Under the stage of a gel imager, ultraviolet tubes shine up through a glass plate. This part carries the plate on the walls of the tube box.

Positions: x from the box's middle, y back from its front face, z up from the top of its end walls.

- The end walls, 1.5 mm thick, are the only support; their outer faces are 290 mm apart. The side walls rise higher and leave 354 mm between them.
- Skirts of the stage cover stand 0.6 mm outside the end walls.
- Glass: 270 x 260 x 4 mm, 0.75 kg, centred at y 138, laid in 0.5 mm of silicone.
- Lit field to keep clear: 260 x 250 mm, same centre.
- A stainless rim, 284 x 274 mm outside and 6 mm wide, is joined on top round the glass, with the stainless cover above it.
- Load: the glass and up to 20 N of sample, 27.4 N.
- Ultraviolet from below, buffer and 70% ethanol from above.
- Yearly need: 1,000.

Glass and sample have to rest on metal, so that the silicone only seals. A flat frame does this: 1.5 mm stainless 304, laser cut and passivated, which can be laser welded to the stainless rim from below. The rim, 6 mm wide, is too narrow for spot welds.

It is 290 mm from front to back, so it lies across the full thickness of both end walls and stays inside the skirts. The 260 x 250 mm opening keeps the whole field clear and leaves a 5 mm lap under each edge of the glass.

At 288 mm wide, the side strips are 14 mm and reach 2 mm past the rim, which therefore bears on its full width. If these strips carried everything alone, each would take 13.7 N over 287 mm: 13.7 x 287 / 8 / 5.25 = 94 MPa, which is safe, but with a sag of 5 x 13.7 x 287³ / (384 x 193,000 x 3.9) = 5.6 mm. The welds to the rim matter for that reason: ledge, rim and cover then bend as one deeper section.

The part in CadQuery (millimetres):

```python
"""Window ledge; its underside is z = 0, and y = 0 lies 30 mm behind the box's front face."""

import cadquery as cq

SHEET = 1.5
FOAM = 5
SQUEEZE = 1.5
JAMB_Y = -32
BEAD_H = 2.5
PLATE_Y = JAMB_Y - BEAD_H - FOAM + SQUEEZE  # 8 mm ahead of the box's front face
TRAY_FRONT = PLATE_Y + 8
TRAY_BACK = 260
FIELD = (260, 250)
FIELD_Y = 108
LEDGE_X = 144


def frame(x, y, width, height, radius=6):
    """A flat piece with a rounded rectangle as its outline."""
    return (
        cq.Workplane("XY", origin=(x, y, 0))
        .rect(width, height)
        .extrude(SHEET)
        .edges("|Z")
        .fillet(radius)
    )


# The lit field
window = frame(0, FIELD_Y, *FIELD, radius=3)

result = frame(0, (TRAY_FRONT + TRAY_BACK) / 2, 2 * LEDGE_X, TRAY_BACK - TRAY_FRONT).cut(window)
```
